A sensor box rides on top of the lift carriage. Its tray is done: 430 mm wide, 393 high, 75 deep, open at the front and both sides. Close it, and carry two sensors outside.

Heights are from the tray's lower edge, depths back from the front strips.

- Four M8 threads in the strips: ±176 mm from centre, at 26 and 367 mm.
- Camera, 1.1 kg, on the right: two M5 screws 90 mm apart, one above the other, centred at 307 mm high and 35 deep.
- Range sensor, 1.3 kg, on the left: same screws, centred at 67 mm high and 35 deep.
- Leave a way for a lead at each sensor's centre. One cable grommet for a 26 mm hole in a 3 mm wall goes on the left, at 245 mm high and 35 deep.

The mast's crosspiece passes 17.4 mm in front of the strips, and a 9 mm thick cable coupler will be glued to your front face. Allow for 3 g shocks. 150 a year.

One front and two sides suggest a single sheet with two bends. It comes off as one piece with both sensors on it, which opens the whole tray for service.

I laser cut it from 3.04 mm S235, bend it to a U 444 mm wide and 393 mm high, and paint it. The grommet wants a 3 mm wall, and the thin front helps too: with the 9 mm coupler on it, 5.3 mm stays free to the crosspiece. The sides clear the tray by 4 mm each, so the lid goes on without scraping.

In a 3 g shock the range sensor pulls with about 40 N, some 50 mm out. That is 2 N·m, or about 14 MPa in a 90 mm strip of the side.

The four front holes are 9 mm for M8. Each side has two 5.5 mm holes for its sensor's screws and a 16 mm hole between them for the lead.

The part in CadQuery (millimetres):

```python
"""Head lid, drawn where it sits on the machine: x to the right seen from the front, y back into the tray, z up.

The brief's heights start at z = 2415, the tray's lower edge; its depths start at y = 1169.76, the front of the strips.
"""

import cadquery as cq


def grid(us, vs, centre=(0, 0)):
    return [(centre[0] + u, centre[1] + v) for u in us for v in vs]


T3 = 3.04
T5 = 4.76
CLEAR = {3: 3.4, 4: 4.5, 5: 5.5, 6: 6.6, 8: 9, 10: 11, 12: 13.5, 16: 17.5, 20: 22}
HEAD_X, HEAD_Y, HEAD_Z, HEAD_SCREWS = 222, (1165, 1245), (2415, 2808), grid((-176, 176), (2441, 2782))
HEAD_CAMERA = (1205, 2722)
HEAD_SENSOR = (1205, 2482)
SIDE_BOX_SCREWS = grid((0,), (-45, 45))
GROMMET_HOLE = 26
HEAD_GROMMET = (1205, 2660)
LID_FACE = HEAD_Y[0] + T5 - T3


def shifted(points, centre):
    return [(u + centre[0], v + centre[1]) for u, v in points]


def block(x, front, radius):
    """A block from the front to the lid's back edge, its two upright front edges rounded."""
    return (
        cq.Workplane("XY", origin=(0, front, z0))
        .box(2 * x, y1 - front, z1 - z0, centered=(True, False, False))
        .edges("|Z and <Y")
        .fillet(radius)
    )


(y0, y1), (z0, z1) = HEAD_Y, HEAD_Z
lid = block(HEAD_X, LID_FACE, 3 + T3).cut(block(HEAD_X - T3, LID_FACE + T3, 3))

lid = lid.cut(
    cq.Workplane("XZ", origin=(0, y0, 0)).pushPoints(HEAD_SCREWS).circle(CLEAR[8] / 2).extrude(-6)
)
lid = lid.cut(
    cq.Workplane("YZ", origin=(-HEAD_X, 0, 0)).center(*HEAD_GROMMET).circle(GROMMET_HOLE / 2).extrude(T3)
)
for s, centre in ((1, HEAD_CAMERA), (-1, HEAD_SENSOR)):
    side = cq.Workplane("YZ", origin=(s * HEAD_X, 0, 0))
    lid = lid.cut(side.pushPoints(shifted(SIDE_BOX_SCREWS, centre)).circle(CLEAR[5] / 2).extrude(-s * T3))
    lid = lid.cut(side.pushPoints([centre]).circle(16 / 2).extrude(-s * T3))

result = lid
```
